Design the bearing housing at the pivot of a wheel-carrying arm. The arm is 15 mm steel plate, rocks up to 3° each way under a warehouse robot, and will be cut to suit the housing.

- The pin is 20 mm in diameter and fixed in a fork 48.4 mm wide inside. The fork's floor is 29 mm below the pin's axis.
- Two flanged bushes run on the pin, one from each end: 26 mm outside, 16 mm long overall, with a flange 32 mm across and 3 mm thick. They are pressed in.
- Total side play in the fork: about 0.4 mm.
- Radial load up to 4 kN while the arm swings free. The wheel stands to one side of the arm, which adds a tilting moment of 100 N m.
- Both bushes must be in line after the arm is finished.
- Dusty floor, occasional spills.
- 900 needed a year.

Tilt decides the length. The fork leaves 48.4 − 2 × 3 − 0.4 = 42 mm between the bush flanges, and the boss uses all of it. The bushes' middles are then 32 mm apart, so 100 N m becomes a couple of 3.1 kN.

It is a plain sleeve turned from S355 bar, 34 mm outside and 25 mm inside, and is bored to 26 mm once it is welded in. The 4.5 mm wall gives the weld to the 15 mm arm some metal to bite on, and the 4 mm left after boring backs the pressed bushes. At 17 mm radius the boss stays 12 mm above the fork's floor. S355 welds to plate without special care.

The bore gets its H7 size after the boss is welded into the arm, in one pass from end to end. Welding shrinks and bends a thin sleeve, and two bushes out of line would bind on the pin. A boss turned to 26 mm from the start would leave that pass no metal to true up; the 25 mm bore leaves it 0.5 mm a side. The pass also takes away the small chamfers that the boss has at its mouths, so the lead-ins for the bushes are cut after it, in the same setting. Lead-ins of 0.5 mm at both mouths start the bushes straight.

The part in OpenSCAD (millimetres):

```openscad
// Pivot boss.

$fn = 96;

BUSH_D = 26;
BORE_STOCK = 0.5;  // a side, for the pass that trues the bore after welding
BOSS_D = 34;
BOSS_L = 42;
chamfer = 0.5;

outside = [
    [BOSS_D / 2 - chamfer, BOSS_L / 2],
    [BOSS_D / 2, BOSS_L / 2 - chamfer],
    [BOSS_D / 2, -BOSS_L / 2 + chamfer],
    [BOSS_D / 2 - chamfer, -BOSS_L / 2]
];

// bored to 26 H7 in the welded arm, for the sintered bushes; the lead-ins are cut then
bore_r = BUSH_D / 2 - BORE_STOCK;
inside = [
    [bore_r + chamfer, -BOSS_L / 2],
    [bore_r, -BOSS_L / 2 + chamfer],
    [bore_r, BOSS_L / 2 - chamfer],
    [bore_r + chamfer, BOSS_L / 2]
];

rotate_extrude()
    polygon(concat(outside, inside));
```
